400 of these a year, four per device. In a powered finger trainer, a link pulls this lever, and the lever turns a toothed slider that bends the finger's middle joint.

Take the lever's pivot as datum. It turns on a 3 mm pin in a flanged plastic bush, 4.5 mm outside. The link's pin, with an M2.5 thread, sits 32 mm out. The link runs beside the lever, with 3.85 mm between their mid-planes. The slider's teeth are module 1.25, 20°, 34 in the full circle, with their centre 40 mm from the pivot. Seen from the arm that carries the link, the direction to that centre runs from 165° to 243° over the stroke. To meet the slider's gaps, one tooth of the lever must be centred at 257.6° on that same scale.

Lever, bush and flange share a gap of 4.2 mm between two housing faces.

The link normally pulls with about 15 N. If the patient's joint is stiff it can reach 170 N, on a line 15 mm from the pivot. Indoor use, light grease, slow motion.

A centre distance of 40 mm and the slider's 21.25 mm pitch radius leave 18.75 mm for the lever, which is 30 teeth in the full circle. The mesh travels 79°. I cut a sector of 120°, so about 20° of teeth remain beyond each end.

The worst torque is 170 N x 15 mm = 2.55 N m, or 136 N at the teeth. On a 3 mm face that is about 100 MPa at the tooth root. The arm is 6 mm wide and sees about 120 MPa beside the hub from bending in its own plane. About 150 N of the link's pull also runs down the arm, 3.85 mm to one side of its mid-plane. That adds 8 MPa of plain compression and 150 N x 3.85 mm / 9 mm³ = 64 MPa of sideways bending, so the worst corner sees about 190 MPa. Hard-drawn C360 brass stands both, mills cleanly and runs well against an aluminium slider.

At 3 mm thick, the plate leaves room for the bush's flange in the 4.2 mm gap. A curved window lightens the sector and leaves a rim of about 2.4 mm under the teeth.

Outline, teeth and bores are milled in one set-up, which keeps the teeth true to the pivot. Then the back is faced off. The far end is tapped M2.5 for the link's pin.

CAD program (FreeCAD, mm):

```python
"""Sector lever."""

import math
import FreeCAD as App
import Part
from FreeCAD import Vector

KNUCKLE_RANGE = (5, 65)  # of the knuckle's own slider, not the one that this lever turns; it bends the wearer's knuckle from 4 to 73, and the middle joint from 8 to 82, the little finger's to 68
MIDDLE_OPEN = 4  # the slider that this lever turns, with the knuckle's slider at its start
PHALANX = 51  # between the centres of a finger's two arcs
APEX = 49
APEX_ANGLE = 133
CROWN_ANGLE = 96
MODULE, PRESSURE_ANGLE, BACKLASH = 1.25, 20, 0.1
FRONT_TEETH, SECTOR_TEETH = 34, 30  # of the full circles
FRONT_FIRST_GAP = 10
SECTOR_GAPS = 11
FOOT_R = 2.1
LEVER, LINK, LINK_W, LINK_EYE, PLATE_T = 32, 48, 6, 8.5, 3
SECTOR_HUB_R, SECTOR_WINDOW_R, SECTOR_WINDOW_W = 5, 11, 7.5
BUSH_D = 4.5
PIN_THREAD = 2.5
FRONT_PITCH_R, SECTOR_PITCH_R = (MODULE * z / 2 for z in (FRONT_TEETH, SECTOR_TEETH))


def polar(radius, angle):
    return Vector(radius * math.cos(math.radians(angle)), radius * math.sin(math.radians(angle)), 0)


def bearing_of(vector):
    return math.degrees(math.atan2(vector.y, vector.x))


LEVER_AT = polar(FRONT_PITCH_R + SECTOR_PITCH_R, CROWN_ANGLE)


def reach(span, first, second):
    """The direction of the first of two pinned bars that bridge the span."""
    return bearing_of(span) + math.degrees(math.acos((span.Length**2 + first**2 - second**2) / (2 * span.Length * first)))


def lever_angle(bend):
    """The lever's direction in the front housing, at that bend of the knuckle."""
    return reach(polar(APEX, APEX_ANGLE - bend) + Vector(PHALANX, 0, 0) - LEVER_AT, LEVER, LINK)


def middle_bend(bend):
    return MIDDLE_OPEN + (lever_angle(KNUCKLE_RANGE[0]) - lever_angle(bend)) * SECTOR_TEETH / FRONT_TEETH


MIDDLE_RANGE = (MIDDLE_OPEN, middle_bend(KNUCKLE_RANGE[1]))
SECTOR_LAST_TOOTH = CROWN_ANGLE + 180 - lever_angle(KNUCKLE_RANGE[1]) - (FRONT_FIRST_GAP + MIDDLE_RANGE[1] - CROWN_ANGLE) * FRONT_TEETH / SECTOR_TEETH


def arc(centre, radius, start, end):
    return Part.makeCircle(radius, centre, Vector(0, 0, 1), start, end)


def line(start, end):
    return Part.LineSegment(start, end).toShape()


def tooth_gap(teeth):
    """One gap between involute teeth, on the +X axis, milled with a full round root."""
    pitch_r = MODULE * teeth / 2
    base_r = pitch_r * math.cos(math.radians(PRESSURE_ANGLE))
    involute = lambda r: math.tan(math.acos(base_r / r)) - math.acos(base_r / r)
    half = lambda r: math.degrees(math.pi / (2 * teeth) + BACKLASH / (4 * pitch_r) + involute(r) - involute(pitch_r))
    low, high = max(base_r, pitch_r - 0.85 * MODULE), pitch_r + 1.2 * MODULE
    left, right = (Part.Arc(*(polar(r, side * half(r)) for r in (high, pitch_r, low))).toShape() for side in (1, -1))
    # the root is tangent to both flanks, so its centre is where the flank's normal meets the X axis
    foot = polar(low, half(low))
    normal = left.Curve.Center - foot
    centre = foot - normal * (foot.y / normal.y)
    root = Part.Arc(foot, centre - Vector((foot - centre).Length, 0, 0), polar(low, -half(low))).toShape()
    top = line(polar(high, -half(high)), polar(high, half(high)))
    return Part.Face(Part.Wire([left, root, right, top]))


def tooth_gaps(teeth, first, count):
    gap = tooth_gap(teeth)
    return [gap.rotated(Vector(0, 0, 0), Vector(0, 0, 1), first + k * 360 / teeth) for k in range(count)]


def lever_plan():
    """The pivot is the origin and the arm lies along +X; the sector's blank gets only its own tooth gaps."""
    step = 360 / SECTOR_TEETH
    last_gap = SECTOR_LAST_TOOTH + step / 2
    first_gap = last_gap - (SECTOR_GAPS - 1) * step
    tip, hub, eye = SECTOR_PITCH_R + MODULE, Vector(0, 0, 0), Vector(LEVER, 0, 0)
    hub_r, eye_r, arm_y = SECTOR_HUB_R + 0.5, LINK_EYE / 2, LINK_W / 2

    # distances and bearings of the fillets' centres, from the hub and from the eye
    hub_foot, eye_foot = hub_r + FOOT_R, eye_r + FOOT_R
    hub_neck = math.degrees(math.asin((arm_y + FOOT_R) / hub_foot))
    eye_neck = math.degrees(math.asin((arm_y + FOOT_R) / eye_foot))
    flare = math.degrees(math.asin(FOOT_R / hub_foot))
    side_r = math.sqrt(hub_foot**2 - FOOT_R**2)
    arm_start = polar(hub_foot, hub_neck).x
    arm_end = LEVER - polar(eye_foot, eye_neck).x

    blank = Part.Face(Part.Wire([
        arc(eye, eye_r, eye_neck - 180, 180 - eye_neck),
        arc(eye + polar(eye_foot, 180 - eye_neck), FOOT_R, 270, 360 - eye_neck),
        line(Vector(arm_end, arm_y, 0), Vector(arm_start, arm_y, 0)),
        arc(polar(hub_foot, hub_neck), FOOT_R, 180 + hub_neck, 270),
        arc(hub, hub_r, hub_neck, first_gap - flare),
        arc(polar(hub_foot, first_gap - flare), FOOT_R, first_gap + 90, first_gap + 180 - flare),
        line(polar(side_r, first_gap), polar(tip, first_gap)),
        arc(hub, tip, first_gap, last_gap),
        line(polar(tip, last_gap), polar(side_r, last_gap)),
        arc(polar(hub_foot, last_gap + flare), FOOT_R, last_gap + 180 + flare, last_gap + 270),
        arc(hub, hub_r, last_gap + flare, 360 - hub_neck),
        arc(polar(hub_foot, -hub_neck), FOOT_R, 90, 180 - hub_neck),
        line(Vector(arm_start, -arm_y, 0), Vector(arm_end, -arm_y, 0)),
        arc(eye + polar(eye_foot, 180 + eye_neck), FOOT_R, eye_neck, 90),
    ]))

    start, end = first_gap + 32, last_gap - 32
    window = Part.Face(Part.Wire([
        arc(hub, SECTOR_WINDOW_R + SECTOR_WINDOW_W / 2, start, end),
        arc(polar(SECTOR_WINDOW_R, end), SECTOR_WINDOW_W / 2, end, end + 180),
        arc(hub, SECTOR_WINDOW_R - SECTOR_WINDOW_W / 2, start, end),
        arc(polar(SECTOR_WINDOW_R, start), SECTOR_WINDOW_W / 2, start + 180, start + 360),
    ]))
    return dict(blank=blank, gaps=tooth_gaps(SECTOR_TEETH, first_gap, SECTOR_GAPS), window=window)


plan = lever_plan()
down = Vector(0, 0, -PLATE_T)
lever = plan["blank"].extrude(down)
lever = lever.cut([face.extrude(down) for face in [*plan["gaps"], plan["window"]]])
lever = lever.cut([
    Part.makeCylinder(BUSH_D / 2, PLATE_T, down),
    Part.makeCylinder(PIN_THREAD / 2, PLATE_T, Vector(LEVER, 0, -PLATE_T)),
])

result = lever
Part.show(result)
```
